The elbow joint of a carton-lifting robot arm turns this hollow part, which leads from the joint's axis into the forearm at a right angle. From the centre of its joint face, the joint offers a spigot of 157.9 mm diameter and 17 mm length with twelve radial M6 threads 9 mm deep in the part, the first 15° from the forearm's direction, and a 5 mm pin that stands out 4 mm, 5 mm deep in the part and 172.5° clockwise from that direction as seen from above, and a flat rubber ring, 18 mm wide and 184 mm outside, will cover the screws; the aluminium forearm tube, 128 mm outside and bored to 121.5 mm for 16 mm, begins 185 mm to the side with its axis 110 mm above the face. The joint's peak is 840 N m, cables pass through, and 100 are needed a year.

A hollow bend that shrinks from 184 to 128 mm suits a sand casting with one core. A356 casts well and can be welded to the tube.

The bend is a smooth sweep of round sections. Walls are 5 mm in the middle and thicker toward both ends, where metal is cut away; machined faces get 2.5 mm of stock. At the tube the passage stays about 110 mm wide, ample for cables.

The socket is bored to 158 mm, 18 mm deep, with twelve countersunk holes, a notch for the pin and a 178 mm seat for the rubber ring. The other end has a 121.4 mm pilot, 15 mm long. At its root the peak gives about 840,000 / 57,000 = 15 MPa.

The pilot is milled before welding and the socket after it, so weld distortion does not tilt the forearm.

The model, in build123d:

```python
"""Forearm elbow."""

import functools
import math
from types import SimpleNamespace as Sizes
from build123d import *

CLEAR = {3: 3.4, 4: 4.5, 5: 5.5, 6: 6.6, 8: 9, 10: 11, 12: 13.5}
SINK = 2.24  # head of ISO 10642, in diameters
SPIGOT_PLAY = 0.05
SOCKET_E = Sizes(name="Elbow", ring=92, seat=89, bore=79, depth=18, m=6, screw=20, count=12)
PIN_ANGLE = 172.5
NOTCH = (5.04, 8.5)
CASTING_STOCK = 2.5
FORE_R = 64
FORE_WALL = 4
PILOT_L = 15
TUBE_SKIM = 0.75
ELBOW_RISE, ELBOW_RUN, ELBOW_WALL = 110, 185, 5
ELBOW_ROWS = [((92, 19), (-92, 19)), ((93, 26), (-88, 58)), ((97, 34), (-64, 110)), ((105, 40), (-16, 156)),
              ((120, 44), (55, 180)), ((150, 46), (125, 178)), ((ELBOW_RUN, ELBOW_RISE - FORE_R), (ELBOW_RUN, ELBOW_RISE + FORE_R))]
FLIP = Rot(180, 0, 0)
DOWN = (Align.CENTER, Align.CENTER, Align.MAX)


def outline(points, plane=Plane.XY):
    """A face through corners (u, v), or (u, v, radius) where a corner is round."""
    marks = []
    for k, corner in enumerate(points):
        at, radius = Vector(*corner[:2]), corner[2] if len(corner) > 2 else 0
        back, on = ((Vector(*points[i % len(points)][:2]) - at).normalized() for i in (k - 1, k + 1))
        half = math.radians(back.get_angle(on)) / 2
        run = radius / math.tan(half)
        marks.append([at + back * run, at + (back + on).normalized() * (radius / math.sin(half) - radius), at + on * run] if radius else [at])
    edges = [Edge.make_three_point_arc(*m) for m in marks if len(m) == 3]
    edges += [Edge.make_line(a[-1], b[0]) for a, b in zip(marks, marks[1:] + marks[:1]) if (a[-1] - b[0]).length > 1e-6]
    return plane * Face(Wire.combine(edges)[0])


def section(points):
    """The half section of a round piece through corners (r, z), or (r, z, chamfer)."""
    corners = []
    for k, corner in enumerate(points):
        at = Vector(*corner[:2])
        ways = [(Vector(*points[i % len(points)][:2]) - at).normalized() for i in (k - 1, k + 1)]
        corners += [tuple(at + w * corner[2])[:2] for w in ways] if len(corner) > 2 else [corner]
    return outline(corners, Plane.XZ)


def spokes(radius, count, z):
    """Places round a cylinder that look outward, the first half a step from the x axis."""
    return [Rot(0, 0, 360 * (k + 0.5) / count) * Pos(radius, 0, z) * Rot(0, 90, 0) for k in range(count)]


def countersinks(places, m, depth, below=0):
    mouth, bore = SINK * m / 2 + below, CLEAR[m] / 2
    tool = make_round([(0, 0.5), (mouth + 0.5, 0.5), (bore, bore - mouth), (bore, -depth), (0, -depth)])
    with Locations(*places):
        add(tool, mode=Mode.SUBTRACT)


def make_round(points):
    with BuildPart() as piece:
        revolve(section(points), Axis.Z)
    return piece.part


def socket_screws(s, radius):
    """Round a socket whose face is z = 0 and whose body lies below."""
    return spokes(radius, s.count, -s.depth / 2)


def socket_holes(s, place=Location()):
    countersinks([place * p for p in socket_screws(s, s.seat)], s.m, s.seat - s.bore + 1, below=0.5)
    with Locations(place * Rot(0, 0, PIN_ANGLE) * Pos((s.bore + s.seat) / 2, 0)):
        Box(s.seat - s.bore + 2, *NOTCH, align=DOWN, mode=Mode.SUBTRACT)


def machine_socket(s, place):
    """Cuts face, seat, bore and screw holes into a casting."""
    over = 2 * CASTING_STOCK
    with Locations(place):
        add(make_round([(0, over), (s.ring + over, over), (s.ring + over, -s.depth), (s.seat, -s.depth), (s.seat, 0, 0.5),
                        (s.bore, 0, 0.5), (s.bore, -s.depth), (0, -s.depth)]), mode=Mode.SUBTRACT)
    socket_holes(s, place)


def tube_pilot(radius, wall):
    return radius - wall + TUBE_SKIM - SPIGOT_PLAY


ELBOW_MOUTH = Pos(ELBOW_RUN, 0, ELBOW_RISE) * Rot(0, 90, 0)


@functools.cache
def elbow_body(inside, prints=0):
    """The elbow casting's outside with its stock, or the room in it."""
    s, stock, last = SOCKET_E, CASTING_STOCK, len(ELBOW_ROWS) - 1
    walls = [s.ring - s.bore + stock, 9] + [ELBOW_WALL] * (last - 3) + [7, FORE_WALL + 5]
    circles, middles, radii = [], [], []
    for (near, far), wall in zip(ELBOW_ROWS, walls):
        near, far = Vector(near[0], 0, near[1]), Vector(far[0], 0, far[1])
        middles.append((near + far) / 2)
        radii.append((near - far).length / 2 - wall * inside)
        circles.append(Wire.make_circle(radii[-1], Plane(middles[-1], x_dir=near - far, z_dir=(near - far).cross(Vector(0, 1, 0)))))
    with BuildPart() as body:
        add(Solid.sweep_multi(circles, Edge.make_spline(middles)))
        ends = body.faces().filter_by(GeomType.PLANE)
        extrude(ends.sort_by(Axis.Z)[0], amount=middles[0].Z + stock + prints, dir=(0, 0, -1))
        extrude(ends.sort_by(Axis.Z)[-1], amount=PILOT_L + stock + prints, dir=(1, 0, 0))
    return body.part


pilot = tube_pilot(FORE_R, FORE_WALL)
with BuildPart() as elbow:
    add(elbow_body(False))
    add(elbow_body(True, 1), mode=Mode.SUBTRACT)
    machine_socket(SOCKET_E, FLIP)
    with Locations(ELBOW_MOUTH):
        add(make_round([(0, PILOT_L), (pilot, PILOT_L, 0.5), (pilot, 0), (FORE_R + 5, 0), (FORE_R + 5, 2 * PILOT_L), (0, 2 * PILOT_L)]), mode=Mode.SUBTRACT)

result = elbow.part
```
